- Open box in which an operator brings silicon solar cells to a machine. It rides on belts to a lift, where suction cups empty it from above.
- Contents: 210 bare cells, each 182 x 182 x 0.2 mm; a stack 42 mm high, 3.2 kg, very brittle. It lies on a 3 mm foam pad.
- Datum: the box's underside and vertical axis.
- On its way it passes a tunnel 189.6 mm wide and 60 mm high. The narrowest belt under it is 116 mm wide.
- At the lift, a sensor and an air jet act on the stack's top cell from one side, 18 mm left and right of the axis. They need a clear view at every level of the stack.
- The box may enter any way round, and may be tipped on its side when carried.
- 60 a year, for dry indoor use.

The box must hold the stack square to within a millimetre, yet leave its sides open to a sensor and an air jet.

So I replace walls by fingers: two on each side, folded up from one laser-cut blank of 2.28 mm 5052-H32. This alloy takes a bend radius equal to its thickness. Anodising gives the cells a hard, clean surface.

- **Pocket:** 183 mm between fingers, 0.5 mm clear on each side of a cell. Outside it is 187.6 mm, 2 mm less than the tunnel.
- **Height:** 55 mm, nearly 8 mm above the full stack and 5 mm below the tunnel's roof.
- **Gaps:** the fingers are 24 mm wide and 90 mm apart, which leaves 66 mm for sensor and jet. All four sides are alike, so any side may face them.
- **Bends:** their inner radius is 2.3 mm; the 3 mm pad lifts the lowest cell above it.

Tipped over, two fingers carry 32 N about 24 mm above their bends: 16 x 24 / (24 x 2.28² / 6) = 18 N/mm², which is slight.

The fingers bear this, but alone they do not keep the cells in. On its side, nothing closes the open top, 7.7 mm beyond the full stack, and the cells would topple out and break. The suction cups need that top open, so I ask for a loose lid for carrying, as a piece of its own with its own designer:

- **Plate:** 188 mm square, of the box's own sheet. It lies on the tips of all eight fingers.
- **Pad:** soft foam 180 mm square and 10 mm thick, glued under the plate. It reaches between the fingers and is squeezed by 10 - 7.7 = 2.3 mm, so it presses lightly on the full stack.
- **Straps:** two, 20 mm wide, each round the box over two opposite fingers. Between the fingers a strap would press on the cells' edges, which stand 4 mm out from the base.

The lid weighs 0.2 kg. Tipped over, its 2 N at the tips of two fingers, 50 mm above their bends, add 1 x 50 / (24 x 2.28² / 6) = 2.4 N/mm²; the sum of 21 N/mm² is still slight. The lid comes off before the box goes on the belt. Without it, a full box must be carried level. The box needs no change to take the lid, and the model below is the box alone.

The model, in CadQuery:

```python
"""Cell box. A base with two guide fingers folded up on each side."""

import cadquery as cq

T13 = 2.28
CELL_W = 182
BOX_POCKET = CELL_W + 1
BOX_H = 55  # the carrying lid lies on the fingers' tips, and its 10 mm pad reaches down to a full stack
BOX_T = T13
BOX_W, BOX_BASE, BOX_FINGER, BOX_FINGERS_APART = BOX_POCKET + 2 * BOX_T, BOX_POCKET - 4 * BOX_T, 24, 90


def folded(plane, offset_by):
    """A bent strip with a finger at each end; the inner radius is the sheet's thickness."""
    return (
        cq.Workplane(plane)
        .workplane(offset=offset_by)
        .moveTo(-half, BOX_H)
        .lineTo(-half, 2 * BOX_T)
        .tangentArcPoint((2 * BOX_T, -2 * BOX_T))
        .lineTo(half - 2 * BOX_T, 0)
        .tangentArcPoint((2 * BOX_T, 2 * BOX_T))
        .lineTo(half, BOX_H)
        .lineTo(half - BOX_T, BOX_H)
        .lineTo(half - BOX_T, 2 * BOX_T)
        .tangentArcPoint((-BOX_T, -BOX_T))
        .lineTo(-half + 2 * BOX_T, BOX_T)
        .tangentArcPoint((-BOX_T, BOX_T))
        .lineTo(-half + BOX_T, BOX_H)
        .close()
        .extrude(BOX_FINGER / 2, both=True)
    )


half = BOX_W / 2
box = cq.Workplane("XY").box(BOX_BASE, BOX_BASE, BOX_T, centered=(True, True, False))
for plane in ("XZ", "YZ"):
    for offset_by in (-BOX_FINGERS_APART / 2, BOX_FINGERS_APART / 2):
        box = box.union(folded(plane, offset_by))

result = box
```
